A robot's elbow is driven by a worm on a bought bronze wheel: module 2, 40 teeth, pressure angle 20 degrees, 18 mm wide, throated for a right-hand worm of 24 mm pitch diameter at 52.2 mm centres. One motor-side turn must move the wheel one tooth. At peak the wheel carries 130 N m, which pushes the worm endways with 3.2 kN, either way. Two angular contact bearings, 12 × 32 × 10, have their inner faces 24 mm on each side of the wheel's middle. The worm goes in endways through their 32 mm bore. The motor's 12 mm shaft ends in a tang 4 mm thick, from 35 to 43 mm from the middle. Greased and sealed in; 30 a year.

One tooth per turn means a single-start thread. On 24 mm its lead is 6.3 mm, an angle of 4.8 degrees, so the arm hardly drives it back. The thread is 28 mm across, which lets the worm pass the 32 mm bearing bore, and 28 mm long. Its ends are bevelled so no thin sliver of thread is left to chip.

Worm and shaft are one piece of 42CrMo4, turned with a chased thread, then hardened on the flanks and ground on the journals. The 18.4 mm necks form the shoulders that pass the 3.2 kN into the inner rings. Bending is worst at the 19 mm thread root: about 36 N m over 673 mm³, or 54 MPa.

The motor end runs on to 42.5 mm and has a slot 4.1 mm wide and 8 mm deep. The tang turns the worm but can't push on the motor's bearings.

The model, in build123d:

```python
"""Elbow worm."""

import math
from build123d import *

LEAD_IN = 0.5
K6 = 0.01
B7201 = (12, 32, 10)
ELBOW_SET = (2, 40, 24, 18, 52.2)
ELBOW_WORM_STEPS = (14, 24, 24, 42.5)
WORM_BEVEL = math.tan(math.radians(30))


def lead_angle(worm_set):
    return math.asin(worm_set[0] / worm_set[2])


def worm_lead(worm_set):
    return math.pi * worm_set[0] / math.cos(lead_angle(worm_set))


CUT = Mode.SUBTRACT
UNDER = (Align.CENTER, Align.CENTER, Align.MAX)


def turned(outside, inside=(), start=0, edge=LEAD_IN):
    """Revolves steps of (diameter, up to z) about z from start, and chamfers their outer corners."""
    def steps(rows):
        return [(d / 2, z) for (d, top), low in zip(rows, [start] + [r[1] for r in rows]) for z in (low, top)]
    points = [Vector(p) for p in steps(outside) + steps(inside or [(0, outside[-1][1])])[::-1]]
    section = []
    for a, b, c in zip(points[-1:] + points, points, points[1:] + points):
        broken = edge and b.X and (b - a).cross(c - b).Z > 0 and min((b - a).length, (c - b).length) > 2.5 * edge
        section += [b + (a - b).normalized() * edge, b + (c - b).normalized() * edge] if broken else [b]
    revolve(Face(Wire.make_polygon([(p.X, 0, p.Y) for p in section])), Axis.Z)


def worm(worm_set, bearing, threaded, front, back, tail, slot):
    module, _, pitch_d = worm_set[:3]
    lead, flank, neck = worm_lead(worm_set), math.tan(math.radians(20)), pitch_d - 2.8 * module
    turned([(bearing[0] - K6, -front), (neck, -threaded), (pitch_d + 2 * module, threaded), (neck, back), (bearing[0] + K6, tail)], start=-front - bearing[2])
    root, over = pitch_d / 2 - 1.2 * module, 2.5 * module
    for s in (-1, 1):
        revolve(Face(Wire.make_polygon([(root, 0, s * threaded), (root + over, 0, s * threaded), (root + over, 0, s * (threaded - over * WORM_BEVEL))])), Axis.Z, mode=CUT)
    groove = [(pitch_d / 2 + h, 0, s * (lead / 4 + 0.03 + h * flank)) for s, h in ((-1, -1.25 * module), (-1, 1.2 * module), (1, 1.2 * module), (1, -1.25 * module))]
    turn = Solid.sweep(Face(Wire.make_polygon(groove)), Edge.make_helix(lead, lead, pitch_d / 2), is_frenet=True)
    turns = math.ceil(threaded / lead + 0.45)
    for k in range(-turns, turns):
        add(Pos(0, 0, k * lead) * turn, mode=CUT)
    with Locations((0, 0, tail)):
        Box(2 * bearing[0], slot + 0.1, 8, align=UNDER, mode=CUT)


with BuildPart() as p:
    worm(ELBOW_SET, B7201, *ELBOW_WORM_STEPS, 4)

result = p.part
```
